Between a cabinet's glazed left bay and its middle bay of drawers and drop-front bar stands a wall, 2,000 a year, held by a base and a top 1,135 mm apart. Measured up from its lower end and back from its front edge, base and top send in headed 35 mm connector bolts at 37 and 275 back and 8 mm dowels at 69 and 243, tightened from the left bay; 3 mm backs enter both faces by 4.5 mm, centred 324.5 back, and the left face takes 5 mm shelf pegs at 367 and 751 up, 37 and 293 back. The right face takes a bar floor centred 640 up, with bolts and dowels at the same depths; drawer slides, 50 N each, screwed at 95.5, 305.5 and 515.5 up, 37 and 261 back; and a flap stay pulling 460 N, screwed at 1,032 and 1,064 up, 37 back, while 14 mm buffers stick to the front edge.

Both faces are busy, so the question is whether one board can take all the holes. In 16 mm MDF, two 12.5 mm holes bored from opposite faces would meet. Here they never face each other: along the front line, the closest pair, a cam bore and a stay screw's hole, are 37 mm apart between centres. A single board therefore does, sawn, bored and grooved from both faces, then painted.

The 15 mm cam bores for base and top open into the left bay, 34 mm from each end, and leave 3.5 mm of board. The right face gets 5 mm holes for the bar floor's bolts, the slides and the stay plate, so one drill serves all three.

The two back grooves lie opposite each other. At 5 mm deep they leave a 6 mm web, and they run full height so that the backs can slide in from above. A 1 mm radius on the front edges leaves exactly the 14 mm flat that the buffers need.

The model, in CadQuery:

```python
"""Left partition. z = 0 at its lower end, y = 0 at its rear edge; the front edge lies at y = -335."""

import cadquery as cq

HEIGHT = 1253
CASE_D = 335
EASE_R = 1  # board edges that a hand meets
BOARD = 16
TOP_T = 22
GLIDE_H, PLINTH_H = 3, 77
CASE_Z, TOP_Z = GLIDE_H + PLINTH_H + BOARD, HEIGHT - TOP_T
CASE_H = TOP_Z - CASE_Z
BACK_Y = -10.5
GROOVE_W = 3.6
GROOVE_D = 5
SYSTEM, SETBACK, SYSTEM_D, HOLE_DEPTH = 32, 37, 5, 12.5
ROW_YS = (SETBACK - CASE_D, SETBACK - CASE_D + 8 * SYSTEM)
CAM_YS = (ROW_YS[0], -60)
DOWEL_YS = (CAM_YS[0] + SYSTEM, CAM_YS[1] - SYSTEM)
CAM_D, CAM_DEPTH, CAM_SETBACK = 15, 12.5, 34  # standard 15 mm cam connector
DOWEL_D = 8
DOWEL_L = 30
DOWEL_IN = 11
FACE_DEPTH = DOWEL_IN + 0.5
DOWEL_DEPTH = DOWEL_L - DOWEL_IN + 0.5
GAP = 4
FRONT_Z = CASE_Z + GAP
DRAWER_H = 206
FLAP_Z = FRONT_Z + 3 * (DRAWER_H + GAP)
BAR_Z = FLAP_Z - GAP / 2 + BOARD / 2
BAR_TOP = BAR_Z + BOARD / 2
SHELF_ZS = (472, 856)
SHELF_DROP = 9
PLATE_SCREWS = (-SYSTEM / 2, SYSTEM / 2)
STAY_HEAD = (400, SETBACK)
SLIDE_HOLES = (SETBACK, SETBACK + 7 * SYSTEM)
BOX_H = 125
BOX_Z = 29
SLIDE_Z = BOX_Z + BOX_H / 2
DRAWER_ZS = [FRONT_Z + i * (DRAWER_H + GAP) for i in range(3)]
LEFT = cq.Workplane("YZ", origin=(-BOARD / 2, 0, 0))
RIGHT = cq.Workplane("YZ", origin=(BOARD / 2, 0, 0))


def bore(board, plane, points, d, depth):
    return board.copyWorkplane(plane).pushPoints(points).circle(d / 2).cutBlind(depth)


def edge_joint(board, z, inward):
    """The holes of a cam joint in the board whose edge butts."""
    edge = cq.Workplane("XY", origin=(0, 0, z))
    board = bore(board, edge, [(0, y) for y in CAM_YS], DOWEL_D, inward * CAM_SETBACK)
    board = bore(board, LEFT, [(y, z + inward * CAM_SETBACK) for y in CAM_YS], CAM_D, CAM_DEPTH)
    return bore(board, edge, [(0, y) for y in DOWEL_YS], DOWEL_D, inward * DOWEL_DEPTH)


def face_joint(board, z):
    """The holes of a cam joint in the board that takes the bolts."""
    board = bore(board, RIGHT, [(y, z) for y in CAM_YS], SYSTEM_D, -HOLE_DEPTH)
    return bore(board, RIGHT, [(y, z) for y in DOWEL_YS], DOWEL_D, -FACE_DEPTH)


def upright():
    """A left-hand upright, with its cams in the face that carries the shelves."""
    board = (
        cq.Workplane("XY", origin=(0, -CASE_D, 0))
        .box(BOARD, CASE_D, CASE_H, centered=(True, False, False))
        .edges("|Z and <Y")
        .fillet(EASE_R)
    )
    for z, inward in ((0, 1), (CASE_H, -1)):
        board = edge_joint(board, z, inward)
    board = (
        board.copyWorkplane(cq.Workplane("XY"))
        .pushPoints([(s * (BOARD - GROOVE_D) / 2, BACK_Y) for s in (-1, 1)])
        .rect(GROOVE_D, GROOVE_W)
        .cutBlind(CASE_H)
    )
    shelf_holes = [(y, z - SHELF_DROP - CASE_Z) for y in ROW_YS for z in SHELF_ZS]
    return bore(board, LEFT, shelf_holes, SYSTEM_D, HOLE_DEPTH)


partition = face_joint(upright(), BAR_Z - CASE_Z)
slide_holes = [(y - CASE_D, z + SLIDE_Z - CASE_Z) for y in SLIDE_HOLES for z in DRAWER_ZS]
partition = bore(partition, RIGHT, slide_holes, SYSTEM_D, -HOLE_DEPTH)
stay_holes = [(STAY_HEAD[1] - CASE_D, BAR_TOP + STAY_HEAD[0] + d - CASE_Z) for d in PLATE_SCREWS]
partition = bore(partition, RIGHT, stay_holes, SYSTEM_D, -HOLE_DEPTH)

result = partition
```
